A leaflet hatch in a robot's belly swings outward at its top. Its hinge must stay hidden behind the skin, so the pin lies inside, below the opening. This part is the arm between pin and hatch.

Datum: the pin's axis.

- Pin: 4 mm, held in two lugs 30.8 mm apart.
- The fixed skin's upper edge lies 18 mm above the pin, with its outside 6 mm ahead of it. The arm must pass it at every angle.
- Hatch: its inner face runs from 2 mm ahead of the pin at 23 mm above it to 2 mm behind at 47 mm above. Nothing may show outside.
- Opening angle: 35°. A fixed bar behind and below the pin, 7 to 14 mm from it, stops the part there; the plane of the bar's face passes 4 mm from the pin's centre.
- Load: the hatch, 0.3 kg, centred 136 mm above the pin and about 20 mm behind it. Two cords take any pull by hand.
- Yearly need: 200.

The skin's edge lies 19 mm from the pin, right between pin and hatch, so a straight arm can't work. The arm is a swan neck: it leaves the pin to the rear and upward, then curves forward over the edge. The curve is an arc about the pin with an inside radius of 25 mm, so the edge stays 6 mm clear of it through the whole swing. The straight stem comes closer: at 35° it stands about 2.5 mm from the edge's inner corner. The least gap is at the knuckle: its radius is 4 mm, and at the pin's height the skin's inner face lies about 5 mm ahead of the pin's axis, which leaves about 1 mm. The play on the pin takes only 0.2 mm of that, so it is still enough.

Sintered PA12 makes this hooked shape in one piece, with the curved pad that fits the hatch. The pad is 44 x 24 mm and is bonded on, so nothing shows outside.

The arm is 30 mm wide, which leaves 0.4 mm at each lug, and its bore is 4.4 mm for an easy turn. Below the pin a heel 8 mm thick and 12 mm long meets the bar at 35°. There the hatch's centre lies 136 sin 35° - 20 cos 35° = 62 mm ahead of the pin, so it weighs 3 N x 62 mm = 0.19 N·m, or about 20 N on the heel, which is little for a 30 mm wide face.

The part in build123d (millimetres):

```python
"""Hatch hinge, drawn in its place: the origin lies on the floor under the robot's middle, z points up and the robot faces -y. The pin's axis runs along x at y = -150, z = 610."""

import functools
import math
from build123d import *

WALL = 3  # formed shells
BOND = 0.15  # glue line
DRAFT, PAST = 3.5, 15  # lean of the shells at the side seam, and how far their forming tools run past it
TRUNK = [
    (235, 140, 234, 140, 2.1), (226, 205, 225, 205, 2.1), (214, 305, 208, 305, 2.1), (199, 410, 190, 410, 2.15),
    (184, 510, 174, 510, 2.2), (169, 605, 159, 605, 2.25), (156, 695, 146, 695, 2.3), (148, 775, 136, 775, 2.35),
    (143, 845, 126, 845, 2.4), (135, 905, 116, 905, 2.4), (127, 960, 108, 960, 2.4), (132, 1010, 111, 1010, 2.5),
    (142, 1055, 117, 1055, 2.6), (146, 1095, 119, 1095, 2.7), (144, 1130, 118, 1128, 2.75), (141, 1160, 114, 1154, 2.8),
    (138, 1185, 107, 1175, 2.8), (136, 1205, 98, 1191, 2.8), (134, 1220, 89, 1202, 2.8), (127, 1229, 81, 1210, 2.7),
    (111, 1231, 74, 1216, 2.5), (90, 1233, 68, 1221, 2.25), (72, 1235, 63, 1224, 2.05), (61, 1238, 59, 1229, 2.0),
    (59, 1246, 58, 1240, 2.0), (58, 1256, 57, 1256, 2.0)]
HINGE_Y = -150
HINGE_Z = 610
HINGE_W = 30


def polar(radius, degrees):
    return radius * math.cos(math.radians(degrees)), radius * math.sin(math.radians(degrees))


def blend(rows, steps=2):
    """Sections on a cubic B-spline along the rows, from the first to the last."""
    rows = [[2 * a - b for a, b in zip(rows[0], rows[1])], *rows, [2 * a - b for a, b in zip(rows[-1], rows[-2])]]
    spots = [(k, i / steps) for k in range(len(rows) - 3) for i in range(steps)] + [(len(rows) - 4, 1)]
    return [[((1 - t) ** 3 * a + (3 * t**3 - 6 * t * t + 4) * b + (1 + 3 * t + 3 * t * t - 3 * t**3) * c + t**3 * d) / 6 for a, b, c, d in zip(*rows[k:k + 4])] for k, t in spots]


def full(turn, n):
    """A point of the unit superellipse: n is 2 for a circle, more for a fuller outline."""
    r = (abs(math.cos(turn)) ** n + abs(math.sin(turn)) ** n) ** (-1 / n)
    return r * math.cos(turn), r * math.sin(turn)


def sunk(grid, under, closed=False):
    """The same grid of points, so far under its surface."""
    rows, count = [], len(grid[0])
    for i, row in enumerate(grid):
        above, below = grid[min(i + 1, len(grid) - 1)], grid[max(i - 1, 0)]
        beside = [(row[(j + 1) % count], row[j - 1]) if closed else (row[min(j + 1, count - 1)], row[max(j - 1, 0)]) for j in range(count)]
        rows.append([p - (a - b).cross(c - d).normalized() * under for p, a, b, (c, d) in zip(row, above, below, beside)])
    return rows


def trunk_section(half, side_z, deep, front_z, n, count=18):
    lean, first = math.tan(math.radians(DRAFT)) * deep, -math.atan(PAST / deep)
    spots = [(1, -PAST / deep), *(full(first + (math.pi - 2 * first) * k / count, n) for k in range(1, count)), (-1, -PAST / deep)]
    return [Vector(u * (half - lean * v * (1 - abs(v))), -deep * v, side_z + (front_z - side_z) * v * abs(v)) for u, v in spots]


@functools.cache
def trunk_curves(under):
    grid = sunk([trunk_section(*row) for row in blend(TRUNK)], under)
    for row in grid:
        row[0].Y = row[-1].Y = PAST
    for row, rim in ((grid[0], TRUNK[0]), (grid[-1], TRUNK[-1])):
        for point in row:
            point.Z = rim[1]
    return [Edge.make_spline(row, parameters=list(range(len(row)))) for row in grid]


@functools.cache
def trunk(under):
    """The front half of skirt and torso as one solid, so far under the skin."""
    return Solid.make_loft([Wire([c, Edge.make_line(c @ 1, c @ 0)]) for c in trunk_curves(under)])


def rounded(w, h, r, x=0, y=0):
    """A rounded rectangle, slot or circle."""
    with BuildSketch() as outline:
        with Locations((x, y)):
            if 2 * r < min(w, h):
                RectangleRounded(w, h, r)
            elif w == h:
                Circle(w / 2)
            else:
                SlotOverall(max(w, h), min(w, h), rotation=90 * (h > w))
    return outline.sketch


with BuildPart() as arm:
    with BuildSketch(Plane.YZ):  # swan neck, knuckle and heel
        with Locations((HINGE_Y, HINGE_Z)):
            Circle(32)
            Circle(25, mode=Mode.SUBTRACT)
            Polygon((0, 0), polar(60, 42), polar(60, 105), align=None, mode=Mode.INTERSECT)
            SlotCenterPoint(polar(14, 42), (0, 0), 8)
            Rectangle(8, 12, align=(Align.CENTER, Align.MAX))
            Circle(2.2, mode=Mode.SUBTRACT)
    extrude(amount=HINGE_W / 2, both=True)
    with BuildSketch(Plane.XZ.offset(-HINGE_Y - 5)):  # the pad that is bonded to the hatch
        add(rounded(HINGE_W + 14, 24, 3, 0, HINGE_Z + 35))
    extrude(amount=20)
    add(trunk(WALL + BOND), mode=Mode.INTERSECT)

result = arm.part
```
